Wanted: the rear half of a round robot's lower housing. It must come off rearward for battery changes, with the robot standing. 2,000 a year.

Datum: floor level on the robot's axis, y rearward.
- Outer skin: radius 244 at 28 high, 248 at 95, then straight toward 236 at 253. It meets a front half at y 0.
- A lid begins above an edge that is 210 high at the rear and curves up to about 240 at the sides.
- Below that edge runs a trim strip, 15 high and 3 thick, flush with the skin.
- Floor plate, underside 31 high: M4 from below at (±140, 178) and (±215, 75). From 6 mm behind each hole to the plate's edge runs a notch, 22 wide.
- Pillars, 20 mm, at (±78, 196), can steady it.
- Emergency stop: 22.3 mm panel hole, 157 high, head 25 across and 16 tall, not to stand out where it gets knocked.
- Knocks from shoes and trolleys, damp wiping.

Rearward removal sets both the shape and the mould: everything but the tabs' drilled holes draws along y. It is moulded in ABS with a 3 mm wall and painted.

Four tabs, 18 mm wide, lie under the floor plate and take the screws, so none shows. Higher up, two forks meet the pillars from behind, 155 mm above the floor. They stop the tall wall swaying sideways and need no fastening. The skirt ends below the lid, so it slides out once four screws are removed. It is drawn about 1 degree downward, because the lid's edge falls toward the rear; pulled out level, its sides would catch by about 1 mm. The stop button's lead is unplugged on the way.

The stop button sits in a cup whose seat is at y 228. Its head then ends at 244, within a millimetre of the skin. The cup flares by 12 degrees, which frees the mould. It is 54 mm across at the seat, because a fingertip needs about 15 beside the head to turn or pull a latched button free. That leaves 14.5 mm at the seat and nearly 18 at the skin; a cup of 36 would leave 5.5 and less than 9.

At the top the wall steps in by 7 mm and forms a ledge, on which the trim strip is bonded.

The part in CadQuery (millimetres):

```python
"""Rear skirt."""

import math
import cadquery as cq

WALL = 3
SEAM = 0.6
DRAFT, FINE_DRAFT = 1, 0.6
FAR = 300
HEM_Z, HEM_R = 28, 244
CREASE_Z, CREASE_R = 95, 248
BASE_Z = 253
BASE_R = 236
STRIP_Z, STRIP_H, STRIP_ARC_R = 199, 15, 1100
CHANNEL_DEPTH = 7
STOP_Z, STOP_CUP_D, STOP_SEAT_Y = 157, 58, 228  # the cup gives a fingertip room beside the 25 mm head
STOP_HOLE_D = 22.3  # IEC 60947-5-1 panel hole
CLEAR = {3: 3.4, 4: 4.5, 5: 5.5, 6: 6.6, 8: 9, 10: 11}  # ISO 273, medium
RIB_T = 1.8
TAB_W, TAB_T = 18, 2.5
SKIRT_TABS, FORK_W, FORK_Z = ((140, 178), (215, 75)), 36, 155
FLOOR_Z = 31
PILLAR_D = 20
PILLAR_X = 78
PILLAR_Y = 196
SIDES = (-1, 1)


def slope(degrees):
    return math.tan(math.radians(degrees))


def pair(x, y):
    return [(sx * x, y) for sx in SIDES]


def turned(*profile):
    """A body of revolution about Z through (radius, z) points."""
    return cq.Workplane("XZ").polyline(profile).close().revolve(360, (0, 0, 0), (0, 1, 0))


def drafted(width, height, radius, origin, length, draft, grow=0):
    """A rounded rectangle drawn from its centre towards +Y over a length; draft widens it."""
    def outline(g):
        return cq.Sketch().rect(width + 2 * g, height + 2 * g).vertices().fillet(radius + g)

    far_end = outline(grow + length * slope(draft)).moved(cq.Location((0, 0, -length)))
    return cq.Workplane("XZ", origin=origin).placeSketch(outline(grow), far_end).loft(ruled=True)


def base_r(z):
    z1, r1 = (BASE_Z, BASE_R) if z > CREASE_Z else (HEM_Z, HEM_R)
    return CREASE_R + (r1 - CREASE_R) * (z - CREASE_Z) / (z1 - CREASE_Z)


def base_body(inset, low=0, high=FAR):
    zs = [low, *[CREASE_Z] * (low < CREASE_Z), high]
    return turned((0, low), *[(base_r(z) - inset, z) for z in zs], (0, high))


def smile(z):
    """All that lies above the trim strip's curve: at z on the robot's axis, higher at the sides, and falling by 1 degree to front and rear."""
    centre, drop = STRIP_Z + STRIP_ARC_R, FAR * slope(DRAFT)
    radius = centre - z
    section = [(-FAR, 0), (-FAR, radius + drop), (0, radius), (FAR, radius + drop), (FAR, 0)]
    return (
        cq.Workplane("YZ", origin=(0, 0, centre))
        .polyline(section)
        .close()
        .revolve(360, (0, 0, 0), (1, 0, 0))
    )


def skirt_body(inset):
    """The skirt with the trim strip's channel and the stop button's cup."""
    channel = smile(STRIP_Z - inset).cut(base_body(inset + CHANNEL_DEPTH, CREASE_Z, FAR + 10))
    cup_r, cup_depth = (STOP_CUP_D - 4 + 1.6 * inset) / 2, 40
    hollow = cq.Solid.makeCone(
        cup_r,
        cup_r + cup_depth * slope(12),
        cup_depth,
        cq.Vector(0, STOP_SEAT_Y - inset, STOP_Z),
        cq.Vector(0, 1, 0),
    )
    return base_body(inset).cut(channel).cut(cq.Workplane(obj=hollow))


def skirt():
    """It ends below the lid, so it slides off once its four screws are out."""
    hem = turned((0, HEM_Z + 1), (HEM_R - 10, HEM_Z + 1), (HEM_R + 20, HEM_Z - 2), (HEM_R + 20, BASE_Z), (0, BASE_Z))
    rear_half = (
        cq.Workplane("XY", origin=(0, SEAM / 2, -10))
        .box(2 * FAR, FAR, 4 * FAR, centered=(True, False, False))
    )
    body = (
        skirt_body(0)
        .intersect(hem)
        .intersect(rear_half)
        .cut(skirt_body(WALL))
        .cut(smile(STRIP_Z + STRIP_H))
    )

    # Four tabs lie under the floor plate, and two forks straddle the pillars
    screws = [spot for x, y in SKIRT_TABS for spot in pair(x, y)]
    for x, y in screws:
        tab = drafted(TAB_W, TAB_T, 0.5, (x, y - 7, FLOOR_Z - TAB_T / 2), 65, FINE_DRAFT, -12 * slope(FINE_DRAFT))
        body = body.union(tab.intersect(base_body(1)))
    for x, y in pair(PILLAR_X, PILLAR_Y):
        fork = drafted(FORK_W, RIB_T, 0.5, (x, y + 1, FORK_Z), 45, FINE_DRAFT)
        pillar = cq.Workplane("XY", origin=(x, y, FORK_Z - 5)).circle((PILLAR_D + SEAM) / 2).extrude(10)
        body = body.union(fork.intersect(skirt_body(1)).cut(pillar))

    screw_holes = (
        cq.Workplane("XY", origin=(0, 0, FLOOR_Z + 1))
        .pushPoints(screws)
        .circle(CLEAR[5] / 2)
        .extrude(-2 * TAB_T)
    )
    return body.cut(screw_holes)


stop_hole = cq.Workplane("XZ", origin=(0, STOP_SEAT_Y, STOP_Z)).circle(STOP_HOLE_D / 2).extrude(WALL)

result = skirt().cut(stop_hole)
```
